Two lead-acid batteries stand side by side in a steel box on a cart, and this part keeps them in place. One per cart, 150 carts a year.

Datum: the tray's centre, at the level of two support ledges.
- Each battery is 167 wide, 350 long and 179 mm high, and weighs 20.5 kg. Their centres are 89 mm left and right. Cases can be up to 4 mm over length.
- The ledges run lengthwise, from the box's walls at 183.5 mm in to 140 mm.
- A central packer, 50 × 200 mm, also gives support at ledge level.
- Two M6 hold-down rods pass at 80 mm ahead and behind, on the centreline.
- Spilt water must not stand under the cases.
- The batteries come in from the side, lifted no more than 42 mm.

Batteries that slide on a moving cart pull at their leads, so the tray needs a rim on all four sides. It is a laser-cut pan of 1.5 mm DC01 with four folded lips, coated after welding into the box.

The lips are 22 mm high, which a battery lifted by 42 mm passes easily. Outside, the pan measures 354 × 359 mm. Inside that gives 351 mm for the pair's 345 mm, and 356 mm for a case that may reach 354 mm.

The edges lie 37 mm deep on each ledge, and the middle rests on the packer, so the 41 kg is held along three lines and the thin floor hardly bends.

Under each battery the floor has a 100 × 260 mm opening, which lets water out. It ends at 139 mm from the centre, just inside the ledge. Two 9 mm holes give the M6 rods room to find their nuts.

CAD program (CadQuery, mm):

```python
"""Battery tray."""

import math

import cadquery as cq

SKIN = 1.5
CLEAR = {3: 3.4, 4: 4.5, 5: 5.5, 6: 6.6, 8: 9, 10: 11, 14: 15.5}  # clearance holes
BATTERY_X = 89
BATTERY_Y = 1025
BATTERY_TRAY = (354, 359, 22)  # takes cases that are 4 over size
STRAP_YS = (BATTERY_Y - 80, BATTERY_Y + 80)


def flange(reach, span, height, t, gap=0.2):
    """A flange folded up at x = reach, relieved and closed at the corners."""
    x, s = reach - 2 * t, math.sqrt(0.5)
    bend = (
        cq.Workplane("XZ")
        .moveTo(x, 0)
        .threePointArc((x + 2 * t * s, 2 * t - 2 * t * s), (x + 2 * t, 2 * t))
        .lineTo(x + t, 2 * t)
        .threePointArc((x + t * s, 2 * t - t * s), (x, t))
        .close()
        .extrude(span / 2 - 3 * t, both=True)
    )
    wall = (
        cq.Workplane("XY")
        .box(t, span - 2 * (t + gap), height - 2 * t, centered=(False, True, False))
        .translate((reach - t, 0, 2 * t))
    )
    return bend.union(wall)


width, length, lip = BATTERY_TRAY
tray = (
    cq.Workplane("XY")
    .rect(width - 4 * SKIN, length - 4 * SKIN)
    .extrude(SKIN)
    .edges("|Z")
    .chamfer(SKIN)
)
for angle, reach, span in (
    (0, width / 2, length),
    (90, length / 2, width),
    (180, width / 2, length),
    (270, length / 2, width),
):
    tray = tray.union(flange(reach, span, lip, SKIN).rotate((0, 0, 0), (0, 0, 1), angle))

straps = (
    cq.Workplane("XY")
    .pushPoints([(0, y - BATTERY_Y) for y in STRAP_YS])
    .circle(CLEAR[8] / 2)
    .extrude(SKIN)
)
drains = (
    cq.Workplane("XY")
    .pushPoints([(-BATTERY_X, 0), (BATTERY_X, 0)])
    .rect(100, 260)
    .extrude(SKIN)
    .edges("|Z")
    .fillet(20)
)

result = tray.cut(straps).cut(drains)
```
